- Guides a car's hood from a front body pivot, and stops it at full opening.
- Coordinates start at the lower pivot, with x toward the upper pivot at (157, 0) and z toward the brackets.
- Bracket faces: z = 0 around the lower pivot, reaching up to 28 mm from it; z = 4 at the upper pivot. The upper bracket also sweeps across the arm at z = 4.
- Both pivots use a 4.8 mm long rivet shoulder and a bush, 13 mm outside, with 0.5 mm flanges on both sides; 0.1 mm end play.
- Hood shut: a 24 mm bolt washer on the lower bracket is centred at (66, 18). Keep clear of it.
- Hood fully open: a 12 mm round pin arrives at (145.8, 14.5) and pushes with 2.5 kN, square to the line from the upper pivot and toward the lower one. The upper pivot then carries 2.8 kN.
- 10,000 openings in wet and salt. Yearly need: 100,000.

This arm is a lever as well as a guide. The pin pushes 18.4 mm from the upper pivot, so the arm must carry up to 2.5 kN × 18.4 mm = 46 N·m. At 20.5 mm wide in 4 mm S355 strip, that is 46 N·m / 280 mm³ = 165 MPa.

The heel that takes the pin is part of the blank. Its cradle has a 6.25 mm radius, close to the pin's 6 mm, so that the load spreads over an arc instead of a line.

A straight arm would cover some 4 mm of the bolt washer. The elbow moves it aside and leaves about 4.5 mm free.

A 4 mm step joins the two bracket planes. The rib is only 2.5 mm high and passes the upper bracket with 2.55 mm to spare. It begins about 33 mm along the arm, past the lower bracket's face. Both eyes are coined to 3.7 mm, which is the shoulder less flanges and play.

CAD program (FreeCAD, mm):

```python
"""Long link. Here z = 0 is the arm's front face at its lower end, 1.05 mm behind the lower bracket's face."""

import math
import FreeCAD as App
import Part
from FreeCAD import Vector

# Linkage: this link joins pivot B on the lower bracket to D on the upper one; a short link joins A to C beside it
AB, AC, BD, CD = 100, 106, 157, 40
AB_ANGLE, CD_ANGLE = -5, 7  # on their own brackets
AC_ANGLE = 110  # the short link, part open
OPEN = 32
LINK_T = 4
BEND_R = 4  # inside
SLOPE = 35
STEP_SLOPE = 25
STEP = 4
TABLE, TABLE_H = 500, 30  # the block that forms are cut from reaches past every outline
BUSH_BORE = 12
BUSH_WALL = 0.5
BUSH_D = BUSH_BORE + 2 * BUSH_WALL
EYE_D, EYE_T, EYE_CHAMFER = 22, 3.7, 0.3  # coined to +-0.03 thick, whatever the strip's thickness
BOSS_H, BOSS_D, BOSS_FOOT_D = 0.5, 23, 26  # the coining stands each eye proud of its link
PIN_AT = (21.5, 2.5)
PIN_D = 12
RIB_W, RIB_H = 13.5, 2.5  # lower than the step, so that it passes 2.5 mm from the upper bracket
LONG_W, LONG_STEP, LONG_RIB_FROM = 20.5, (120, -7, -25), 0.24
LONG_PATH = [(0, 0, 0), (21, 9, 16), (81, -17.5, 22), (BD, 0, 0)]
CRADLE_PLAY, BLEND_R = 0.25, 2
HEEL_OUTLINE = [(-9, 2.6, 0), (0, 6.6, PIN_D / 2 + CRADLE_PLAY), (4.5, 4.6, 1.5), (4.5, 10, 4), (-3, 17, 0),
                (-10, 12, 0)]  # from the stop pin at full opening, with x away from D

ORIGIN, X, Z = Vector(0, 0, 0), Vector(1, 0, 0), Vector(0, 0, 1)


def polar(length, angle):
    return Vector(length * math.cos(math.radians(angle)), length * math.sin(math.radians(angle)), 0)


def heading(way):
    return math.degrees(math.atan2(way.y, way.x))


B = polar(AB, AB_ANGLE)


def upper_pivots(swing):
    """C and D, with the short link swung forward by that angle."""
    c = polar(AC, AC_ANGLE - swing)
    span = (B - c).Length
    return c, c + polar(CD, heading(B - c) + math.degrees(math.acos((CD**2 + span**2 - BD**2) / (2 * CD * span))))


def rounded(corners):
    """A line through corners (x, y, radius)."""
    points = [Vector(x, y, 0) for x, y, _ in corners]
    edges = []
    last = points[0]
    for i in range(1, len(points) - 1):
        corner, r = points[i], corners[i][2]
        if r == 0:
            edges.append(Part.LineSegment(last, corner).toShape())
            last = corner
            continue
        way_in = (corner - points[i - 1]).normalize()
        way_out = (points[i + 1] - corner).normalize()
        half = way_in.getAngle(way_out) / 2
        start = corner - way_in * (r * math.tan(half))
        middle = corner + (way_out - way_in).normalize() * (r / math.cos(half) - r)
        end = corner + way_out * (r * math.tan(half))
        edges.append(Part.LineSegment(last, start).toShape())
        edges.append(Part.Arc(start, middle, end).toShape())
        last = end
    edges.append(Part.LineSegment(last, points[-1]).toShape())
    return Part.Wire(edges)


def strips(path, foot, top, height):
    """Solids along each edge of a path, with half widths foot at z = 0 and top at that height."""
    solids = []
    up = Z * height
    for edge in path.Edges:
        start = edge.valueAt(edge.FirstParameter)
        way = edge.tangentAt(edge.FirstParameter)
        side = Vector(-way.y, way.x, 0)
        section = Part.Face(Part.makePolygon([
            start - side * foot, start + side * foot, start + side * top + up, start - side * top + up,
            start - side * foot]))
        if isinstance(edge.Curve, Part.Circle):
            angle = math.degrees(edge.LastParameter - edge.FirstParameter)
            solids.append(section.revolve(edge.Curve.Center, edge.Curve.Axis, angle))
        else:
            solids.append(section.extrude(way * edge.Length))
    return solids


def top_face(shape):
    return max(shape.Faces, key=lambda f: f.CenterOfMass.z)


def long_rib(skin):
    """The rib with its round ends, before its foot is blended."""
    # the rib starts between the path's two bends
    path = rounded(LONG_PATH)
    bend_end = path.Edges[0].Length + path.Edges[1].Length
    line = path.Edges[2]
    start = line.valueAt(line.getParameterByLength(LONG_RIB_FROM * path.Length - bend_end))

    path = rounded([(start.x, start.y, 0)] + LONG_PATH[2:])
    foot = RIB_W / 2 - skin * math.tan(math.radians(SLOPE / 2))
    top = foot - RIB_H / math.tan(math.radians(SLOPE))
    solids = strips(path, foot, top, RIB_H)
    first, last = path.Edges[0], path.Edges[-1]
    for point, way in [
        (first.valueAt(first.FirstParameter), first.tangentAt(first.FirstParameter) * -1),
        (last.valueAt(last.LastParameter), last.tangentAt(last.LastParameter)),
    ]:
        end = Part.makeCone(foot, top, RIB_H, point, Z, 180)
        solids.append(end.rotated(point, Z, heading(way) - 90))
    rib = solids[0].multiFuse(solids[1:]).removeSplitter()
    return rib.makeFillet(BEND_R + LINK_T - skin, top_face(rib).Edges)


def long_form(skin):
    """All that lies behind the link's front face or its back face: a step, a rib that runs into it, and two coined eyes."""
    x, y, angle = LONG_STEP
    foot = skin * math.tan(math.radians(STEP_SLOPE / 2))
    crown = foot + STEP / math.tan(math.radians(STEP_SLOPE))
    profile = rounded([
        (-TABLE / 2, -TABLE_H, 0), (-TABLE / 2, 0, 0), (foot, 0, BEND_R + skin),
        (crown, STEP, BEND_R + LINK_T - skin), (TABLE / 2, STEP, 0), (TABLE / 2, -TABLE_H, 0),
        (-TABLE / 2, -TABLE_H, 0)])
    profile = profile.rotated(ORIGIN, X, 90).translated(Vector(0, -TABLE / 2, 0))
    block = Part.Face(profile).extrude(Vector(0, TABLE, 0))
    block = block.rotated(ORIGIN, Z, angle).translated(Vector(x, y, 0))

    form = block.fuse(long_rib(skin))
    box = App.BoundBox(0, -30, -0.1, 100, 30, 0.1)
    foot_edges = [e for e in form.Edges if box.isInside(e.CenterOfMass)]
    rib_end = min(foot_edges, key=lambda e: e.CenterOfMass.x)
    form = form.makeFillet(BEND_R + skin, [rib_end])  # runs all round the rib's foot

    rise = BOSS_H + (LINK_T - EYE_T if skin else 0)
    for eye in [(0, 0, 0), (BD, 0, STEP)]:
        form = form.fuse(Part.makeCone(BOSS_FOOT_D / 2, BOSS_D / 2, rise, Vector(*eye)))
    return form.translated(Vector(0, 0, -skin))


def long_blank():
    """The link's arm with its two eyes and its heel, as a tall block."""
    c, d = upper_pivots(OPEN)
    pin = Vector(*PIN_AT, 0) - polar(CD, CD_ANGLE)
    pin = polar(pin.Length, heading(pin) + heading(d - c) - CD_ANGLE - heading(d - B))
    heel = Part.Face(rounded(HEEL_OUTLINE + HEEL_OUTLINE[:1])).extrude(Vector(0, 0, -1))
    heel = heel.rotated(ORIGIN, Z, heading(pin)).translated(Vector(BD + pin.x, pin.y, 0))
    eyes = [Part.makeCylinder(EYE_D / 2, 1, Vector(x, 0, -1)) for x in (0, BD)]
    arm = strips(rounded(LONG_PATH), LONG_W / 2, LONG_W / 2, -1)
    plan = heel.multiFuse(eyes + arm).removeSplitter()
    outline = top_face(plan).OuterWire
    outline = outline.makeOffset2D(BLEND_R).makeOffset2D(-BLEND_R)  # out and back rounds the inside corners
    return Part.Face(outline.translated(Vector(0, 0, -TABLE_H))).extrude(Vector(0, 0, 2 * TABLE_H))


bores = [Part.makeCylinder(BUSH_D / 2, 2 * TABLE_H, Vector(x, 0, -TABLE_H)) for x in (0, BD)]

link = long_blank().common(long_form(0)).cut(long_form(LINK_T))
for bore in bores:
    link = link.cut(bore)
link = link.removeSplitter()
bore_edges = [e for e in link.Edges if isinstance(e.Curve, Part.Circle) and abs(e.Curve.Radius - BUSH_D / 2) < 1e-4]
link = link.makeChamfer(EYE_CHAMFER, bore_edges)  # breaks the edge for the bush's bend

result = link
Part.show(result)
```
